The lid closes a crawler's panning head and carries parts on both faces. Datum: pan axis; x rearwards, y right, heights from the box's rim.

- Box: x −62 to 100, y ±30, left rear corner cut off by 25 mm; its room is 47 mm wide.
- Rim: M2.5 threads at x −53, 26, 66, y ±27, and at (97, 8). Dowels of 2.5 mm stand 3.5 mm out at (−31.5, −27.2) and (48, 27.2), ±0.04 apart.
- Pan bearing, 10 × 19 × 5 mm: from 1 below to 4 above; 300 N sideways.
- Tilt drive: seat 2.3 below; M2.5 screws at (−51.1, −20.1), (−26.4, −9.9); 2.5 mm dowels at (−51.1, −9.9), (−26.4, −20.1); thrust 340 N.
- Tool foot on top: 30 mm bore at (−23, 0); M3 screws into the box at x −40, −6, y ±27.2; M2.5 bonding screw.
- Water at 0.2 MPa. 10 a year.

Bearing and tilt drive must sit true to the box each time the lid is refitted. The front dowel enters a reamed hole and fixes the place. The rear one enters a slot, 2.54 × 2.74 mm, that points at the front one: it stops rotation and takes up ±0.12 mm along the line, three times the scatter. Hole, slot and bearing seat are cut from below.

The plate is 6 mm of aluminium, milled. Over the 47 mm room the water bends it with 0.75 × 0.2 × (47 / 6)² = 9 MPa. The bearing is pressed into a seat 4 mm deep, with a relief over its inner ring. Over the relief 1.5 mm of metal is left. Even if the whole plate were so thin, the water would bend it with 0.75 × 0.2 × (47 / 1.5)² = 147 MPa, and 6061-T6 yields at 240.

A pad under the plate brings the tilt drive to its height and makes 8.3 mm of metal for its blind holes, 5.5 mm deep for the dowels. The O-ring groove runs inside all the rim's screws, so a tool comes off without breaking the seal. On top a 29.9 mm spigot, 1.5 mm high, centres the tool, and the edge has a thread for the bonding screw.

CAD program (CadQuery, mm):

```python
"""Head lid. Heights count from the floor under the crawler, so the box's rim is at z = 186."""

import math
import cadquery as cq

PITCH = {2: 0.4, 2.5: 0.45, 3: 0.5, 4: 0.7, 5: 0.8, 6: 1}  # ISO 261 coarse
CLEARANCE = {2: 2.4, 2.5: 2.9, 3: 3.4, 4: 4.5}  # ISO 273 medium
SINK = 2.24  # ISO 10642 head, in screw diameters
RUN = 0.04
THIN_GROOVE = 1.3
THIN_DEPTH = 0.8
THIN_LAND = 0.9
DOWEL_D, DOWEL_L = 2.5, 10  # ISO 2338
DOWEL_SLOT_RUN, DOWEL_SLOT_LEAD = 0.1, 0.3  # the rear dowel's slot in a lid or cover: how far it runs each way, and its lead-in
BEARINGS = {"626": (6, 19, 6), "6800": (10, 19, 5), "6801": (12, 21, 5), "6802": (15, 24, 5), "6901": (12, 24, 6)}
PLUS_Y = (0, 1, 0)
PLUS_Z = (0, 0, 1)
MINUS_Z = (0, 0, -1)
SIDES = (-1, 1)

WORM_MODULE = 0.8
WORM_D = 10
HEAD_TEETH = 25
HEAD_OFFSET = (WORM_MODULE * HEAD_TEETH + WORM_D) / 2
PAD = 6.2
FRAME_TOP = 4
FRAME_SCREWS, FRAME_DOWEL_OUT = ((-12.1, 5.1), (12.6, -5.1)), 5
FRAME_DOWELS = [(x, -y) for x, y in FRAME_SCREWS]
BOX_FRONT = -62
BOX_BACK = 100
BOX_SIDE = 30
BOX_RIM = 186
BOX_TOP = 192
BOX_CORNER = 8
BOX_ROOM = (-57, 93.5, 23.5, 5.2)
BOX_CUT, ROOM_CUT = 25, 21  # the box runs on along the pan motor on the right, and its left rear corner is cut off
BOX_BEVEL, LID_SUNK, LID_SUNK_D = 1.5, 1.3, 6  # its upper and lower edge; the lid's screws are sunk clear of it
TOP_BEARING = 185
LID_RELIEF = (15, 5.5)
TILT_X = -39
TILT_Z = 162.5
TILT_WHEEL_Y = -15
TILT_PAD = TILT_Z + HEAD_OFFSET + PAD
LID_SCREWS = [(x, s * 27) for x in (-53, 26, 66) for s in SIDES] + [(BOX_BACK - 3, 8)]
LID_DOWELS, LID_DOWEL_OUT = ((-31.5, -27.2), (48, 27.2)), 3.5
LID_SLOT_DEPTH = 4  # of the rear dowel's slot in the lid
FOOT_SCREWS = [(x, s * 27.2) for x in (-40, -6) for s in SIDES]
SPIGOT_X = -23
SPIGOT_D = 30
SPIGOT_H = 1.5
SPIGOT_FIT = 0.1  # off the spigot, with room for its own coat and the foot's
BOND_SCREW = (SPIGOT_X, -BOX_SIDE, 189)  # on the lid's edge; it takes the bonding lead of a tool


def cut_plan(front, back, side, cut):
    return [(front, -side), (back - cut, -side), (back, cut - side), (back, side), (front, side)]


def seal_groove():
    """The groove of an O-ring that is laid along the edge of the box's room."""
    front, back, side, corner = BOX_ROOM
    room = cq.Wire.makePolygon([cq.Vector(x, y, BOX_RIM) for x, y in cut_plan(front, back, side, ROOM_CUT)], close=True)
    room = room.fillet2D(corner, room.Vertices())
    outer = room.offset2D(THIN_LAND + THIN_GROOVE / 2)[0]
    inner = room.offset2D(THIN_LAND - THIN_GROOVE / 2)[0]
    return cq.Workplane(obj=cq.Solid.extrudeLinear(outer, [inner], cq.Vector(0, 0, THIN_DEPTH)))


def hole_cutter(kind, at, way, d, depth, blind=False):
    r, deep = d / 2, depth
    corners = [(r, 0), (r, deep)]
    if kind == "sink":
        r = CLEARANCE[d] / 2
        corners = [(SINK * d / 2, 0), (r, SINK * d / 2 - r), (r, deep)]
    elif kind in ("ream", "bore"):
        corners = [(r + 0.3, 0), (r, 0.3), (r, deep)]
    elif kind == "tap":
        r, deep = (d - PITCH[d]) / 2, depth + 2 * PITCH[d]
        corners += [(r, depth), (r, deep)]
    point = deep
    if blind and kind != "bore":
        point += r * math.tan(math.radians(20))
    cutter = cq.Workplane("XZ").polyline([(0, 0), *corners, (0, point)]).close().revolve(360, (0, 0), (0, 1))
    return cutter.val().moved(cq.Plane(at, normal=way).location)


def dowel_hole(at, into, out, d=DOWEL_D):
    """The seat of a dowel that stands out so far."""
    return "ream", at, into, d, DOWEL_L - out + 0.5, True


def frame_seat(screw_length):
    """The two threads and two dowel holes under a worm frame."""
    depth = screw_length - FRAME_TOP - PAD + 0.7
    return [
        *[("tap", (TILT_X + x, TILT_WHEEL_Y - y, TILT_PAD), PLUS_Z, 2.5, depth, True) for x, y in FRAME_SCREWS],
        *[dowel_hole((TILT_X + x, TILT_WHEEL_Y - y, TILT_PAD), PLUS_Z, FRAME_DOWEL_OUT) for x, y in FRAME_DOWELS],
    ]


HEAD_FRAME_SCREW = 14
LID_RECESSES = [("drill", (x, y, BOX_TOP), MINUS_Z, LID_SUNK_D, LID_SUNK, True) for x, y in LID_SCREWS]
LID_HOLES = [
    ("bore", (0, 0, BOX_RIM), PLUS_Z, BEARINGS["6800"][1] - 0.02, TOP_BEARING + BEARINGS["6800"][2] - BOX_RIM, True),  # N7
    *frame_seat(HEAD_FRAME_SCREW),
    dowel_hole((*LID_DOWELS[0], BOX_RIM), PLUS_Z, DOWEL_L - LID_DOWEL_OUT - 0.3),
    *[("sink", (x, y, BOX_TOP - LID_SUNK), MINUS_Z, 2.5, BOX_TOP - LID_SUNK - BOX_RIM) for x, y in LID_SCREWS],
    *[("drill", (x, y, BOX_TOP), MINUS_Z, CLEARANCE[3], BOX_TOP - BOX_RIM) for x, y in FOOT_SCREWS],
    ("tap", BOND_SCREW, PLUS_Y, 2.5, 5.7, True),
]


def dowel_slot(pair):
    """The front dowel places a lid or cover; the rear one only clocks it, in a slot that points at the front one."""
    front, rear = pair
    angle = math.degrees(math.atan2(rear[1] - front[1], rear[0] - front[0]))
    width = DOWEL_D + RUN
    return (
        cq.Workplane("XY", origin=(*rear, BOX_RIM))
        .slot2D(2 * DOWEL_SLOT_RUN + width, width, angle)
        .extrude(LID_SLOT_DEPTH)
    )


def make_head_lid():
    """Carries the tilt drive and the upper pan bearing below, and the tool mount's 30 mm spigot above."""
    lid = (
        cq.Workplane("XY", origin=(0, 0, BOX_RIM))
        .polyline(cut_plan(BOX_FRONT, BOX_BACK, BOX_SIDE, BOX_CUT))
        .close()
        .extrude(BOX_TOP - BOX_RIM)
        .edges("|Z")
        .fillet(BOX_CORNER)
        .faces(">Z")
        .edges()
        .chamfer(BOX_BEVEL)
    )

    x, y = LID_DOWELS[1]
    slot_mouth = cq.selectors.BoxSelector((x - 2, y - 2, BOX_RIM - 0.1), (x + 2, y + 2, BOX_RIM + 0.1))
    lid = lid.cut(dowel_slot(LID_DOWELS)).edges(slot_mouth).chamfer(DOWEL_SLOT_LEAD)

    spigot = (
        cq.Workplane("XY", origin=(SPIGOT_X, 0, BOX_TOP))
        .circle((SPIGOT_D - SPIGOT_FIT) / 2)
        .extrude(SPIGOT_H)
    )
    pad_x, pad_y = BOX_ROOM[0] + 0.2, 0.2 - BOX_ROOM[2]
    tilt_pad = (
        cq.Workplane("XY", origin=(pad_x, pad_y, TILT_PAD))
        .box(-11 - pad_x, 4 - pad_y, BOX_RIM - TILT_PAD, centered=False)
        .edges("|Z")
        .fillet(BOX_ROOM[3])
    )
    lid = lid.union(spigot).union(tilt_pad).cut(seal_groove())

    for hole in LID_RECESSES + LID_HOLES:
        lid = lid.cut(cq.Workplane(obj=hole_cutter(*hole)))

    relief = (
        cq.Workplane("XY", origin=(0, 0, BOX_RIM))
        .circle(LID_RELIEF[0] / 2)
        .extrude(TOP_BEARING + LID_RELIEF[1] - BOX_RIM)
    )
    return lid.cut(relief)


result = make_head_lid()
```
